- Part needed: an upright slide for the sprung drive wheel of an indoor robot; two stand side by side at each wheel.
- Datum: top face of the lower plate.
- Lower plate: 4 mm thick, with a reamed 9 mm hole. Upper plate: the same, its underside 106 mm higher.
- The wheel's runner slides on two plastic bushes of 12 mm bore and moves 12 mm up and down.
- A rubber ring for a 12 mm rod sits at each end.
- Load: up to 120 N level at the lower end, while the lower bush is up to 36 mm above the lower plate.
- Dust and damp from floors; no lubrication.
- 4,000 a year.

Plastic bushes that run dry want a smooth shaft that doesn't rust, so the post is bright bar of stainless steel 303, turned and then ground. It runs at 11.92 mm, which leaves 0.08 mm of play in the bushes.

Both plates hold the post, so the bending moment is at most 120 N × 36 mm × 70 mm / 106 mm = 2.9 N m. On this diameter that gives about 17 MPa, so 12 mm is ample.

Each end has a spigot of 8.97 mm, which locates the post in the reamed hole, and a shoulder that sets the plates 106 mm apart. The spigots are 3.5 mm long, half a millimetre less than the plates, so that a screw and washer clamp the plate and not the spigot. An M5 thread 13.5 mm deep takes that screw. Both ends are alike, so the post can't go in upside down.

The model, in FreeCAD:

```python
"""Guide post. z = 0 is the end of its lower spigot, 3.5 mm below the top face of the lower plate."""

import FreeCAD as App
import Part
from FreeCAD import Vector

BOTTOM_Z, BOTTOM_T = 46, 4
DECK_Z = 156
PITCH = {3: 0.5, 4: 0.7, 5: 0.8, 6: 1, 8: 1.25}
SPIGOT_D = 9
SPIGOT_L = 3.5
SPIGOT_PLAY = 0.03
GUIDE_D = 12
GUIDE_PLAY = 0.08


def tapped(size, depth, at=(0, 0, 0), along=(0, 0, 1)):
    """A blind thread, and the tapping drill's hole under it."""
    at, along = Vector(*at), Vector(*along)
    thread = Part.makeCylinder(size / 2, depth, at, along)
    drill = Part.makeCylinder((size - PITCH[size]) / 2, depth + 3 * PITCH[size], at, along)
    return thread.fuse(drill).removeSplitter()


def tapped_ends(size, depth, length):
    return [tapped(size, depth), tapped(size, depth, (0, 0, length), (0, 0, -1))]


THREAD_L = {5: 13.5, 6: 15, 8: 17}  # depth of the threads in the ends of posts
EDGE_BREAK = 0.5


def post(steps, size, ends=2):
    """A turned post from steps (diameter, z of its upper end), with a thread in each end, or in the lower one alone."""
    length = steps[-1][1]
    cylinders = [
        Part.makeCylinder(d / 2, top - foot, Vector(0, 0, foot))
        for (d, top), foot in zip(steps, [0, *[top for _, top in steps]])
    ]
    turned = cylinders[0].multiFuse(cylinders[1:]).removeSplitter()
    rims = [
        e for e in turned.Edges
        if isinstance(e.Curve, Part.Circle)
        and min(abs(e.CenterOfMass.z), abs(e.CenterOfMass.z - length)) < 1e-4
    ]
    turned = turned.makeChamfer(EDGE_BREAK, rims)
    for hole in tapped_ends(size, THREAD_L[size], length)[:ends]:
        turned = turned.cut(hole)
    return turned


BOTTOM_TOP = BOTTOM_Z + BOTTOM_T
SPIGOT = SPIGOT_D - SPIGOT_PLAY, SPIGOT_L
GUIDE_POST = [SPIGOT, (GUIDE_D - GUIDE_PLAY, SPIGOT_L + DECK_Z - BOTTOM_TOP), (SPIGOT[0], 2 * SPIGOT_L + DECK_Z - BOTTOM_TOP)], 5

result = post(*GUIDE_POST)
Part.show(result)
```
